- Service lid over a round window through which a fitter aims a laser mirror with small keys.
- Window: 76 mm, in a flat aluminium cover 4 mm thick.
- The cover can be drilled and tapped around the window. Other parts leave a circle of 95 mm free.
- Screws must not reach through into the space behind, where the mirror stands.
- The beam has its own sealed path, so the lid only keeps out dust and fingers.
- It rides on a moving arm: keep it light.
- 60 a year.

A light, flat lid is all this needs: a laser-cut disc of 5052 sheet, tumbled and painted.

At 92 mm it overlaps the 76 mm window by 8 mm all round and stays within the free circle. Four 3.4 mm holes for M3 screws lie on an 84 mm circle, in the middle of that overlap.

Thickness and screw length go together. The disc is 2 mm thick, so an M3 x 6 uses the cover's full 4 mm of thread and ends level with its back. A 2 mm disc of this size weighs about 36 g.

The part in build123d (millimetres):

```python
"""Mirror lid."""

from build123d import *

CLEAR = {3: 3.4, 4: 4.5, 5: 5.5, 6: 6.6, 8: 9, 10: 11, 12: 13.5, 16: 17.5}
UP = (Align.CENTER, Align.CENTER, Align.MIN)


def ring(pcd, count, z=0, start=0):
    return [Rot(0, 0, start + 360 * k / count) * Pos(pcd / 2, 0, z) for k in range(count)]


MIRROR_WINDOW = 76
MIRROR_LID_D = 92
MIRROR_LID_T = 2
MIRROR_LID_SCREWS = ring((MIRROR_WINDOW + MIRROR_LID_D) / 2, 4, start=45)

with BuildPart() as lid:
    Cylinder(MIRROR_LID_D / 2, MIRROR_LID_T, align=UP)
    with Locations(*MIRROR_LID_SCREWS):
        Hole(CLEAR[3] / 2)

result = lid.part
```
